- Two of these layers stiffen the moving side of a film hinge that pans a camera on an insect's back.
- Datum: the vertical hinge axis, at mid-height.
- Between the two lies a PET film, 0.008 mm thick, with adhesive on both faces. The finished sandwich is 0.2 mm thick, as it sets the length of a crank.
- The hinge turns 30° each way, and the bare film may strain by 1.2% at most. The fixed side ends as far from the axis as this part.
- The camera hangs on two 0.3 mm rods, square to the sheet, 0.85 mm from the axis and 3 mm apart in height. Glue beads of 0.68 mm diameter surround them on the face.
- Rollover load: 0.11 N mm, which pushes one rod and pulls the other with 37 mN.
- 20 a year.

A strain limit of 1.2% at 30° needs at least 0.008 x 0.52 / (2 x 0.012) = 0.17 mm of bare film. I take 0.2 mm, so the skin begins 0.1 mm from the axis.

From there it runs 1.1 mm outward and is 3.7 mm high. The rods pass through 0.35 mm holes. The two outer corners are rounded to 0.35 mm about the hole centres, which leaves an even 0.175 mm of material round the outer side of each hole and just enough face for the 0.68 mm glue bead. The beads, not the hole edges, carry the 37 mN along the rods.

Phenolic laminate of 0.08 mm is stiff beside the film, and two skins plus film leave 0.032 mm for the two adhesive layers in the 0.2 mm sandwich. It is cut by laser in the flat sheet, where the holes line up through all layers.

The part in FreeCAD (millimetres):

```python
"""Pivot leaf skin. The hinge axis stands at X = PAN_V, not at the origin; X runs outward, and Y runs up from mid-height."""

import math

import FreeCAD as App
import Part
from FreeCAD import Vector

SKIN = 0.08
ROD_HOLE = 0.35
PAN_V = 2.25
ROD_V = 3.1
WEB_V = 3.45
HINGE_H = 3.7
GAP = 0.2  # strains the film under 1.2% at full pan
PIVOT_LEAF_FROM = PAN_V + GAP / 2
ROD_PITCH = 3


def span(x0, x1, height, y=0):
    """Corner points of a rectangle from x0 to x1."""
    return [
        Vector(x0, y - height / 2, 0),
        Vector(x1, y - height / 2, 0),
        Vector(x1, y + height / 2, 0),
        Vector(x0, y + height / 2, 0),
    ]


def leaf_sketch(edge):
    """One layer of the output link; the two camera rods dowel the layers together."""
    a, b, c, d = span(edge, WEB_V, HINGE_H)
    r = WEB_V - ROD_V
    m = r * (1 - math.sqrt(0.5))
    b0, b1 = b + Vector(-r, 0, 0), b + Vector(0, r, 0)
    c0, c1 = c + Vector(0, -r, 0), c + Vector(-r, 0, 0)
    outline = Part.Wire([
        Part.LineSegment(a, b0).toShape(),
        Part.Arc(b0, b + Vector(-m, m, 0), b1).toShape(),
        Part.LineSegment(b1, c0).toShape(),
        Part.Arc(c0, c + Vector(-m, -m, 0), c1).toShape(),
        Part.LineSegment(c1, d).toShape(),
        Part.LineSegment(d, a).toShape(),
    ])
    holes = [Part.Wire(Part.makeCircle(ROD_HOLE / 2, Vector(ROD_V, z, 0))) for z in ROD_ZS]
    return Part.makeFace([outline] + holes, "Part::FaceMakerBullseye")


ROD_ZS = (-ROD_PITCH / 2, ROD_PITCH / 2)
outline = leaf_sketch(PIVOT_LEAF_FROM)
thickness = SKIN

result = outline.extrude(Vector(0, 0, thickness))
Part.show(result)
```
